Two small castors set the height of a sweeping robot's roller deck, and this part joins one of them to the deck's steel front. Measured from the floor on the castor's swivel axis, the deck's upright front face is 38 mm behind and flat from 52 to 98 mm up, the castor's M8 stem is threaded from 51 to 86 mm up, and its wheel's axle is 20 mm up. The deck must be able to come down 10 mm on the stem as the roller wears, and a 5 mm sill taken at 1 m/s pushes the axle rearward with an estimated 200 N; 4,800 a year, for dry floors.

The sill's push decides the thickness. The plate's middle is 48.5 mm above the axle, so 200 N bends it with 9.7 N m. The upright leg is bent most at the weld's lower end, 56 mm above the axle, with 11.2 N m. A strip of S235, 22 mm wide and 5 mm thick, has 22 x 5² / 6 = 92 mm³ and sees 122 MPa there, just over half its yield. Beside the stem's hole 13 mm of the width is left, with 54 mm³; even if that took the plate's whole 9.7 N m, it would see 179 MPa, still under yield.

It is an angle, laser cut and bent once with a 5 mm inside radius, then welded to the deck and powder coated. The upright leg rises 26 mm above the plate, and 21 mm of that is flat against the deck's front for the weld.

The plate's underside is 66 mm above the floor. That leaves room for a 4 mm setting nut and 11 mm of free thread below it, 1 mm more than the deck has to come down. The stem passes through a 9 mm hole, and the front end is rounded.

The model, in build123d:

```python
"""Castor lug. z = 0 is the floor; the castor's swivel axis stands at x = 0, y = -198, and the front is toward -y."""

import math
from build123d import *

T = 3  # default thickness and inside radius of a flange; this part takes GUIDE_LUG_T for both
GUIDE_Y = -198
GUIDE_Z = 51
GUIDE_SET = 11
THIN_NUT_H = 4
GUIDE_LUG_W, GUIDE_LUG_T, GUIDE_LUG_H = 22, 5, 26  # the lugs that carry these castors over a sill
HOOD_Y0 = -160


def polar(r, degrees):
    return r * math.cos(math.radians(degrees)), r * math.sin(math.radians(degrees))


def rounded(corners):
    """A polygon of (u, v, corner radius)."""
    with BuildSketch() as outline:
        Polygon(*(c[:2] for c in corners), align=None)
        for u, v, r in (c for c in corners if len(c) > 2 and c[2]):
            fillet(outline.vertices().sort_by_distance((u, v, 0))[0], r)
    return outline.sketch


def flange(a, b, out, up, height, t=T, angle=90):
    """A flange bent up from the line a to b, which lies on the sheet's inside where the flat ends."""
    a, b, out, up = (Vector(v) for v in (a, b, out, up))
    leg, inner, outer = Vector(polar(height - t, angle)), *(Vector(0, t) + Vector(polar(r, angle - 90)) for r in (t, 2 * t))
    with BuildSketch(Plane(a, out, out.cross(up))) as section:
        with BuildLine():
            RadiusArc((0, 0), inner, -t)
            Polyline(inner, inner + leg, outer + leg, outer)
            RadiusArc(outer, (0, -t), 2 * t)
            Line((0, -t), (0, 0))
        make_face()
    return Solid.extrude(section.sketch.faces()[0], b - a)


CLEARANCE = {3: 3.4, 3.5: 4, 4: 4.5, 5: 5.5, 6: 6.6, 8: 9}  # ISO 273, medium
UPWARD = (0, 0, 1)
LUG_Z = GUIDE_Z + GUIDE_SET + THIN_NUT_H

x, y, z = GUIDE_LUG_W / 2, HOOD_Y0 - 2 * GUIDE_LUG_T, LUG_Z + GUIDE_LUG_T
outline = rounded([(-x, y), (-x, GUIDE_Y - x, 10), (x, GUIDE_Y - x, 10), (x, y)])
with BuildPart() as lug:
    extrude(Plane.XY.offset(LUG_Z) * outline, amount=GUIDE_LUG_T, dir=UPWARD)
    add(flange((-x, y, z), (x, y, z), (0, 1, 0), UPWARD, GUIDE_LUG_H, GUIDE_LUG_T))
    with Locations((0, GUIDE_Y, z)):
        Hole(CLEARANCE[8] / 2)

result = lug.part
```
